Lower end shield of a 0.37 kW motor that stands upright on a pump. It centres the motor on the pump and carries the lower bearing. Zero is the face on the pump; heights go up.

- Pump: register 70 mm, 3 deep; four M6 bolts from below on an 85 mm circle, reaching to +12.
- Housing: sits at +13, bore 102 mm, outline a bulged square 112 across. Four M5 screws from above at ±45.5 mm both ways, reaching 10 mm down.
- Shaft: 14 mm, with a lip seal 26 x 7 under the bearing.
- Ball bearing: 35 x 11 mm, underside at +10, to be held both ways. Thrust is about 290 N downward: 200 N from the pump, the rest from the rotor's weight and the upper bearing's spring.
- Winding: starts at +33.

Coolant splashes the outside (IP55), and condensate inside needs a way out. We build 10,000 a year.

Bearing seat, both registers and the seal's bore must share one axis, so they belong in one piece. I die cast it in aluminium A380, with 0.5 mm of stock on the machined faces, and turn the fits.

The bearing rests on a shoulder between the 26 mm seal bore and its 35 mm seat, which takes the 290 N directly. A circlip groove above it holds the bearing upward. The hub ends at +26, below the winding.

The rest is a tray with a floor 4 mm thick. Condensate gathers there and leaves through a 5 mm side hole level with the floor; a plug closes it in service. The M6 threads are 13.5 mm deep in closed bosses, so splash cannot follow the bolts inside. Grooves cored into the rim from below avoid a thick ring of metal. A 4 mm high register with a lead-in centres the housing.

The part in CadQuery (millimetres):

```python
"""Drive shield."""

from math import cos, radians, sin, sqrt, tan
import cadquery as cq

B14_PCD = 85
B14_SPIGOT = 70
B14_H = 2.5
B14_THREAD = 13.5
SHIELD_H, FRAME_W, FRAME_SIDE_R, FRAME_CORNER_R, FRAME_SCREW = 13, 112, 300, 7, 45.5
LOWER_BORE = 102
DIE_DRAFT = 2
REGISTER_H = 4
BEARING_D = 35
BEARING_W = 11
LIP_SEAL_D = 26
LOWER_BEARING_Z = 10
TRAY_D, TRAY_Z, RIM_CORE_D, WEEP_D = 97, 4, (101, 118), 5  # the drive shield's hollow, the grooves in its rim and its drain
LEAD_R, LEAD_H = 0.6, 1  # lead-ins of seats and registers
STOCK = 0.5  # on the die castings' machined faces


def polar(r, angle):
    return r * cos(radians(angle)), r * sin(radians(angle))


def turned(points):
    """A solid of revolution about Z from (radius, height) points."""
    return cq.Workplane("XZ").polyline(points).close().revolve(360, (0, 0, 0), (0, 1, 0))


def barrel_square(width, side_r, corner_r, z):
    """A square with bulging sides, drawn at height z."""
    s, m, k = width / 2, side_r - width / 2, side_r - corner_r
    c = (sqrt(2 * k**2 - m**2) - m) / 2  # centre of the corner's arc, in x and y
    x, y = (c + m) * side_r / k - m, c * side_r / k  # where side and corner meet
    e = c + corner_r / sqrt(2)
    return (
        cq.Workplane("XY", origin=(0, 0, z))
        .moveTo(x, -y)
        .threePointArc((s, 0), (x, y))
        .threePointArc((e, e), (y, x))
        .threePointArc((0, s), (-y, x))
        .threePointArc((-e, e), (-x, y))
        .threePointArc((-s, 0), (-x, -y))
        .threePointArc((-e, -e), (-y, -x))
        .threePointArc((0, -s), (y, -x))
        .threePointArc((e, -e), (x, -y))
        .close()
    )


def post(d, h, draft=DIE_DRAFT):
    """A boss, d across at its free end, which is h above the origin."""
    return turned([(0, 0), (d / 2 + h * tan(radians(draft)), 0), (d / 2, h), (0, h)])


B14_HOLES = [polar(B14_PCD / 2, 45 + 90 * k) for k in range(4)]
LOWER_HUB_H = LOWER_BEARING_Z + BEARING_W + 5


def lead_in(r, mouth, flare, way):
    """The chamfer from a seat's mouth to its radius r; the seat runs up (1) or down (-1) from there."""
    return [(r + flare, mouth), (r, mouth + way * LEAD_H)]


def rim_cores():
    """Four grooves from the motor's face, which leave the rim an even wall."""
    depth, (inner, outer), lean = SHIELD_H - 3.5, RIM_CORE_D, 0.4
    cores = (
        barrel_square(FRAME_W - 4.4, FRAME_SIDE_R, FRAME_CORNER_R, -STOCK)
        .extrude(depth, taper=2.5)
        .intersect(turned([(inner / 2, -STOCK), (outer / 2, -STOCK), (outer / 2 - lean, depth), (inner / 2 + lean, depth)]))
    )
    for size in ((2 * FRAME_W, WEEP_D + 3), (WEEP_D + 3, 2 * FRAME_W)):
        cores = cores.cut(cq.Workplane("XY", origin=(0, 0, -STOCK)).rect(*size).extrude(depth, taper=-3))
    return cores


def drive_shield_casting():
    """A tray with a closed spigot for the housing. Stock lies on both faces and registers."""
    s, register, face, top, tray = STOCK, LOWER_BORE / 2 + STOCK, SHIELD_H + STOCK, SHIELD_H + REGISTER_H, TRAY_D / 2
    hollow = turned([(0, TRAY_Z), (tray - 0.6, TRAY_Z), (tray, top), (0, top)]).faces("<Z").edges().fillet(1)
    spigot = (
        turned([(0, -B14_H), (B14_SPIGOT / 2 + s, -B14_H), (B14_SPIGOT / 2 + s + 0.2, 0), (34.7, 3), (33, 10), (0, 10)])
        .faces(">Z").edges().fillet(3)
    )
    groove = (
        turned([(16.5, -B14_H - 1), (17.1, 6.5), (29.5, 6.5), (31.8, -B14_H - 1)])
        .faces(">Z").edges().fillet(1.5)
    )
    shield = (
        barrel_square(FRAME_W, FRAME_SIDE_R, FRAME_CORNER_R, -s)
        .extrude(SHIELD_H + 2 * s, taper=1.5)
        .union(turned([(0, face), (register + 0.2, face), (register, top), (0, top)]))
        .cut(hollow)
        .union(spigot)
        .cut(groove)
        .cut(rim_cores())
        .union(post(42, LOWER_HUB_H - 8).translate((0, 0, 8)))
    )
    for x, y in B14_HOLES:
        shield = shield.union(post(10.5, B14_THREAD + 3, 1.5).translate((x, y, 2)))

    # ribs from the bosses to the wall, 5 x 6 at their top
    rib_h = top - TRAY_Z
    spread = 2 * rib_h * tan(radians(1.5))
    ribs = (
        cq.Workplane("XY", origin=(0, 0, TRAY_Z - 1))
        .polarArray(tray - 1.5, 45, 360, 4)
        .rect(5 + spread, 6 + spread)
        .extrude(rib_h, taper=1.5)
    )
    return shield.union(ribs)


r, seal, clip = BEARING_D / 2, LIP_SEAL_D / 2, LOWER_BEARING_Z + BEARING_W
spigot, register = B14_SPIGOT / 2 - 0.01, LOWER_BORE / 2 - 0.01
machined = turned([
    *lead_in(seal, -B14_H, LEAD_R, 1)[::-1], (spigot, -B14_H), (spigot, 0), (80, 0), (80, SHIELD_H), (register, SHIELD_H),
    *lead_in(register, SHIELD_H + REGISTER_H, -LEAD_R, -1)[::-1], (register - LEAD_R, LOWER_HUB_H), *lead_in(r, LOWER_HUB_H, LEAD_R, -1),
    (r, clip + 1.6), (r + 1, clip + 1.6), (r + 1, clip), (r, clip), (r, LOWER_BEARING_Z), (seal, LOWER_BEARING_Z),
])
weep = cq.Workplane("XZ", origin=(0, FRAME_W / 2, TRAY_Z + WEEP_D / 2)).circle(WEEP_D / 2).extrude(11)

result = (
    drive_shield_casting()
    .intersect(machined)
    .cut(weep)
    .cut(cq.Workplane("XY").pushPoints(B14_HOLES).circle(6 / 2).extrude(B14_THREAD))
    .cut(cq.Workplane("XY").pushPoints(B14_HOLES).circle(5 / 2).extrude(B14_THREAD + 1.5))
    .cut(cq.Workplane("XY").rarray(2 * FRAME_SCREW, 2 * FRAME_SCREW, 2, 2).circle(5 / 2).extrude(SHIELD_H))
)
```
